Free-running rear wheels of a tow tractor need a core between a press-on tyre and the bearings.

Datum: the wheel's middle plane.
- Tyre: polyurethane on a steel band, nominal bore 170 mm, 80 mm wide. The band needs about 0.35 mm of interference.
- Two sealed ball bearings 25 × 52 × 15 mm, outer faces at ±37 mm, on a fixed axle.
- A spacer with a 44 mm collar stands still between the bearings' inner rings, and must not be touched.
- The nearest fixed wall is 48 mm outboard.
- Upright load up to 6,500 N in curves; up to about 210 rpm.
- The tyre is pressed off and replaced during the tractor's life.
- 200 a year, indoors on concrete floors.

All fits lie on one axis, so the hub is turned from C45 bar. Tyre seat and bearing seats can be finished true to each other.

The outside is 170.35 mm across and 80 mm wide, which gives the band its interference over nearly the full width. A solid body supports the band when a worn tyre is pressed off. It weighs about 13 kg, more than the load needs; a web would save weight but cost turning time.

Each bearing seat is 18 mm deep and 0.015 mm under the bearing's 52 mm, a light press fit for an outer ring that turns under a standing load. The bearings stop against shoulders 22 mm from the middle and sit 3 mm inside the faces. Between the shoulders the bore is 45 mm, which leaves 0.5 mm round the standing spacer's collar. Edges have 1 mm chamfers to start tyre and bearings.

The part in build123d (millimetres):

```python
"""Rear hub."""

import math
from build123d import *

BALL_FIT = 0.015
BAND_FIT = 0.35


def sin(degrees):
    return math.sin(math.radians(degrees))


def tan(degrees):
    return math.tan(math.radians(degrees))


REAR_W = 80
BAND_D = 170
REAR_HUB = [(BAND_D + BAND_FIT, -REAR_W / 2, REAR_W / 2)], [(52 - BALL_FIT, -REAR_W / 2, -22), (45, -22, 22), (52 - BALL_FIT, 22, REAR_W / 2)]  # seats for two 6205


def outline(corners):
    """A sketch through corners (u, v) or (u, v, radius)."""
    ends = []
    for before, corner, after in zip([corners[-1], *corners], corners, [*corners[1:], corners[0]]):
        p = Vector(*corner[:2])
        if len(corner) < 3 or not corner[2]:
            ends.append((p, None, p))
            continue
        a, b = (Vector(*before[:2]) - p).normalized(), (Vector(*after[:2]) - p).normalized()
        half = a.get_angle(b) / 2
        ends.append((p + a * (corner[2] / tan(half)), p + (a + b).normalized() * (corner[2] / sin(half) - corner[2]), p + b * (corner[2] / tan(half))))
    with BuildSketch() as sketch:
        with BuildLine():
            for (start, middle, end), following in zip(ends, [*ends[1:], ends[0]]):
                if middle is not None:
                    ThreePointArc(start, middle, end)
                if (following[0] - end).length > 1e-5:
                    Line(end, following[0])
        make_face()
    return sketch.sketch


def spin(corners, place=Location(), mode=Mode.ADD):
    """Revolves an outline of (radius, z) about the z axis of a place."""
    plane = Plane(place)
    revolve(place * (Plane.XZ * outline(corners)), Axis(plane.origin, plane.z_dir), mode=mode)


def contour(steps, edge, inside=False):
    """The line (radius, z) of a turned piece from steps (diameter, from z, to z), with its lead-in chamfers."""
    line, out = [], -1 if inside else 1
    for k, (d, z0, z1) in enumerate(steps):
        for z, way, other in ((z0, 1, k - 1), (z1, -1, k + 1)):
            drop = out * (d - steps[other][0]) / 2 * (steps[other][2] - steps[other][1] > 3.5) if 0 <= other < len(steps) else 9
            size = min(edge, drop / 2) if drop > 0 and z1 - z0 > 2 * edge and drop >= 1 else 0
            line += ([(d / 2 - out * size, z), (d / 2, z + way * size)][::way] if size else [(d / 2, z)])
    return line


def turned(steps, bores=(), edge=0.8):
    """Revolves a piece about z from its outside steps and the steps of its bore."""
    inner = contour(bores, edge, True) if bores else [(0, steps[0][1]), (0, steps[-1][2])]
    spin([*contour(steps, edge), *reversed(inner)])


with BuildPart() as part:
    turned(*REAR_HUB, edge=1)

result = part.part
```
